On each side of our quadcopter one leg stands on one skid. Your part joins the two tubes.

Datum: the point where their axes cross at a right angle. The skid is a 16 mm tube, running through, with a cross hole for an M3 bolt at the datum, square to both axes. The leg is a 22 mm tube that starts 11 mm above the datum and has a cross hole for an M4 bolt at 30 mm, parallel to the skid. The leg leans 19.5° inward.

The datum is 12.5 mm above the ground, because the skid stands on rubber end caps. Your part must stay clear of level ground when the aircraft is standing.

A bad landing puts 200 N upward on one end of the skid, 175 mm from the datum. Expect grit and wet. Forty are needed each year.

The load is a bending moment, 200 × 0.175 = 35 N m, passed from one tube to the other. I want long sockets in one solid piece, so it is milled from 6061-T6 and painted against wet and grit.

The skid runs through a barrel 36 mm long and 22 mm across. That leaves 2.9 mm of wall and 1.5 mm of air above the ground, whatever the leg's lean, since the barrel is round.

The leg stands in a boss 27 mm across that ends 42 mm above the datum, 12 mm past the bolt. Across the bolt's holes the boss sees about 43 MPa, far below the 276 MPa yield.

Between barrel and boss the body widens to a 28 mm square block, with a rounded waist on each side just above the barrel. Both bores have 0.2 mm of play and a small lead-in, so painted tubes slide in, and the bolts fix them.

CAD program (build123d, mm):

```python
"""Tee."""

from collections import namedtuple
from build123d import *

UP = (0, 0, 1)
DOWN = (0, 0, -1)
FORE = (0, -1, 0)
AFT = (0, 1, 0)
LOW = (Align.CENTER, Align.CENTER, Align.MIN)
LEAD = 0.5  # lead-in chamfers
CLEAR = {3: 3.4, 4: 4.5, 5: 5.1}  # clearance holes
SKID_D = 16
LEG_D = 22
LEG_FOOT = 11
TEE_BOLT = 30
BOSS_D = 27
TEE_H = 42
TEE_D = 22
TEE_L = 36
TEE_PLAY = 0.2
TEE_W, TEE_WAIST, TEE_SHOULDER, TEE_BLEND = 28, 5, 12, 10
Bore = namedtuple("Bore", "at along d depth tap tap_depth ream sink", defaults=(0, 0, 0, 0))


def facing(at, way):
    """A place whose z points along way."""
    return Location(Plane(Vector(at), z_dir=Vector(way)))


def rod(at, way, d, length, mode=Mode.ADD):
    with Locations(facing(at, way)):
        Cylinder(d / 2, length, align=LOW, mode=mode)


def drill(bores):
    for bore in bores:
        start = Vector(bore.at) - Vector(bore.along)
        rod(start, bore.along, bore.ream or bore.d, bore.depth + 1, Mode.SUBTRACT)
        if bore.tap:
            rod(start, bore.along, bore.tap, bore.tap_depth + 1, Mode.SUBTRACT)
        if bore.sink:
            with Locations(facing(bore.at, bore.along)):
                Cone(bore.sink / 2, 0, bore.sink / 2, align=LOW, mode=Mode.SUBTRACT)


def cross_bore(at, across, d):
    return Bore((0, -across / 2, at), (0, 1, 0), d, across + 2)


TEE_BORES = [cross_bore(TEE_BOLT, BOSS_D, CLEAR[4]), Bore((TEE_D / 2, 0, 0), (-1, 0, 0), CLEAR[3], TEE_D + 2)]


def tee_outline(top):
    barrel, half = TEE_D / 2, TEE_W / 2
    with BuildSketch() as outline:
        with BuildLine():
            Polyline((barrel, 0), (barrel, TEE_WAIST), (half, TEE_SHOULDER - 1), (half, top), (-half, top), (-half, TEE_SHOULDER - 1), (-barrel, TEE_WAIST), (-barrel, 0))
            ThreePointArc((-barrel, 0), (0, -barrel), (barrel, 0))
        make_face()
        fillet(outline.vertices().filter_by_position(Axis.Y, TEE_WAIST - 1, TEE_WAIST + 1), TEE_BLEND)
    return outline.sketch


leg, skid = LEG_D + TEE_PLAY, SKID_D + TEE_PLAY
with BuildPart() as tee:
    extrude(Plane.XZ * tee_outline(TEE_SHOULDER), amount=TEE_W / 2, both=True)
    rod((0, -TEE_L / 2, 0), AFT, TEE_D, TEE_L)
    rod((0, 0, TEE_SHOULDER), UP, BOSS_D, TEE_H - TEE_SHOULDER)
    rod((0, 0, LEG_FOOT), UP, leg, TEE_H, Mode.SUBTRACT)
    rod((0, -TEE_L / 2, 0), AFT, skid, TEE_L, Mode.SUBTRACT)
    for at, way, d in (((0, 0, TEE_H), DOWN, leg), ((0, -TEE_L / 2, 0), AFT, skid), ((0, TEE_L / 2, 0), FORE, skid)):
        with Locations(facing(at, way)):
            Cone(d / 2 + LEAD, d / 2, LEAD, align=LOW, mode=Mode.SUBTRACT)
    drill(TEE_BORES)

result = tee.part
```
